Above the arm of a concrete screed runs a second, thinner link that keeps the working head from pitching. This part is its long middle piece. The ball centres of the M12 rod ends lie 1,190.6 mm apart, and at each end the rod end with its threaded insert takes up 40 mm from the ball's centre; the inserts are turned to suit this part. Concrete heaped against the blade pushes the link together with about 1 kN. A 16 mm cable conduit is tied alongside. It works in the open and gets splashed, and the yearly number is 200.

A long strut under 1 kN has to be checked for buckling, and a plain round tube is the obvious shape. At 25 x 2 mm its second moment of area is 9,630 mm⁴, so over 1,190.6 mm it buckles only at about 14 kN. S235 is good enough, since stiffness and not strength decides.

The diameter also suits the ends. The 21 mm bore leaves room for an insert with more than 4 mm of steel round its M12 thread.

Taking 40 mm off at each end leaves a length of 1,110.6 mm. The tube is sawn square and needs no holes. The inserts are welded in, and the whole link is then powder coated.

The part in CadQuery (millimetres):

```python
"""Top link."""

from math import dist
import cadquery as cq

LINK_ROOT, LINK_TIP, TOP_LINK_D, TOP_LINK_WALL = (440, 693), (1628, 772), 25, 2
TOP_LINK_L = dist(LINK_ROOT, LINK_TIP)
INSERT_AT = 34
INSERT_COLLAR = 6
d = TOP_LINK_D
wall = TOP_LINK_WALL
length = TOP_LINK_L - 2 * (INSERT_AT + INSERT_COLLAR)

tube = cq.Workplane("XY").circle(d / 2).circle(d / 2 - wall).extrude(length)

result = tube
```
